Three hand switches on a robot chassis, two emergency stops and a battery isolator, each need a mounting under a frame tube. One design should serve all three, so 300 are needed a year.

- Every switch has a 22 mm threaded barrel that reaches 14 mm behind its flange. Its contact half screws on from behind and clamps the mounting.
- The switch axis is horizontal, 23 mm below the flat underside of the tube.
- The largest flange is 34 mm across, and the largest contact half 40 × 38 mm, with its corners rounded to 6 mm.
- Someone may strike a stop button with 200 N along its axis.
- The tube is steel. The mounting stays on it for good, stands outdoors and can be brushed by people's legs.

A striking hand bends the mounting about its weld: 200 N × 23 mm = 4.6 N m. A flat plate 50 mm wide and 4 mm thick takes this at about 35 MPa, so S235 is ample. The plate also leaves 10 mm of the barrel's thread for the contact half.

The hole is 22.4 mm, for the standard 22 mm barrel. It sits in the middle of the 46 mm height, 23 mm below the welded edge. The 50 mm width backs the largest flange and contact half. That contact half can't turn under the tube: its corners reach 25 mm from the axis, and the tube is 23 mm away. It is held square behind the plate while the flanged half is turned into it from the front.

The top corners stay square to give a full-length weld. The lower two have a 10 mm radius, because legs pass there. The piece is laser-cut in one outline without bends, tumbled, and painted once it is on the frame.

The model, in CadQuery:

```python
"""Switch plate. The origin is on the switch's axis, in the plate's rear face; Y points up to the tube, whose underside is at y = 23."""

import cadquery as cq

TUBE = 30
TOP = 580
UNDER_TOP = TOP - TUBE
TAB_T = 4
SWITCH_Z = 527
SWITCH_D = 22
SWITCH_PLATE = (50, 46)

high, low = UNDER_TOP - SWITCH_Z, UNDER_TOP - SWITCH_Z - SWITCH_PLATE[1]
plate = (
    cq.Workplane("XY")
    .center(0, (high + low) / 2)
    .rect(*SWITCH_PLATE)
    .extrude(TAB_T)
    .edges("|Z and <Y")
    .fillet(10)
)
plate = plate.cut(
    cq.Workplane("XY").circle(SWITCH_D / 2 + 0.2).extrude(TAB_T)  # IEC 60947-5-1, 22 mm
)

result = plate
```
